Turning a knob under a microscope's stage moves the specimen 75 mm sideways, and this gear passes the motion from the knob's 4 mm steel axle to a brass rack. The rack has module 0.5 and 20 degree teeth, with its pitch line 4.5 mm from the axle's centre; measured down from the stage's top face it lies between 5 and 7.5 mm, the moving slide's underside is at 5 mm, and the top of the brass post that guides the axle is at 9 mm. The gear sits in an 11.25 mm opening and is drawn down onto the post with 30 N while it turns, and a student forcing the knob against its end stop puts 260 N mm on the axle. It is lightly greased, works at 5 to 40 °C, and is needed 4,000 times a year.

A pitch radius of 4.5 mm at module 0.5 means 18 teeth and a 10 mm tip diameter, which leaves 0.6 mm all round in the opening.

Only 4 mm of height is free between post and slide. The gear takes 3.8 mm of it, and its lower face doubles as the thrust face on the post. That leaves no height for a hub with a set screw, so the bore is reamed to 3.97 mm and pressed on the 4 mm axle. At friction 0.1 the fit needs 260/(2 x 0.1 x 47.8) = 27 MPa of pressure to hold the torque.

The teeth overlap the rack by 2.3 mm. At the stop they carry 260/4.5 = 58 N, or 58/(2.3 x 0.5 x 0.309) = 163 MPa at the root. That calls for steel; 11SMnPb30 takes it and still turns and hobs quickly. Blackening gives some protection against rust without building up on the teeth.

CAD program (CadQuery, mm):

```python
"""Small pinion. z = 0 is its mid-height, 7.1 mm below the stage's top face; +z is up."""

from math import acos, cos, degrees, pi, radians, sin, tan
import cadquery as cq

MODULE = 0.5
X_TEETH = 18
BACKLASH = 0.05


def polar(r, angle):
    return (r * cos(radians(angle)), r * sin(radians(angle)))


def teeth(module, count, z0, z1):
    """Involute teeth of 20 degrees, the first on +x."""
    pitch = module * count / 2
    base, tip, root = pitch * cos(radians(20)), pitch + module, pitch - module * 1.25
    middle = (root + tip) / 2

    def involute(r):
        return tan(acos(min(1, base / r))) - acos(min(1, base / r))

    def half(r):
        return degrees((module * pi / 2 - BACKLASH) / (2 * pitch) + involute(pitch) - involute(r))

    outline = cq.Workplane("XY", origin=(0, 0, z0)).moveTo(*polar(root, -half(root)))
    for k in range(count):
        turn = 360 * k / count
        if k > 0:
            outline = outline.lineTo(*polar(root, turn - half(root)))
        outline = (
            outline
            .threePointArc(polar(middle, turn - half(middle)), polar(tip, turn - half(tip)))
            .lineTo(*polar(tip, turn + half(tip)))
            .threePointArc(polar(middle, turn + half(middle)), polar(root, turn + half(root)))
        )
    return outline.close().extrude(z1 - z0)


pinion = teeth(MODULE, X_TEETH, -1.9, 1.9).faces(">Z").workplane(origin=(0, 0, 0)).hole(3.97)

result = pinion
```
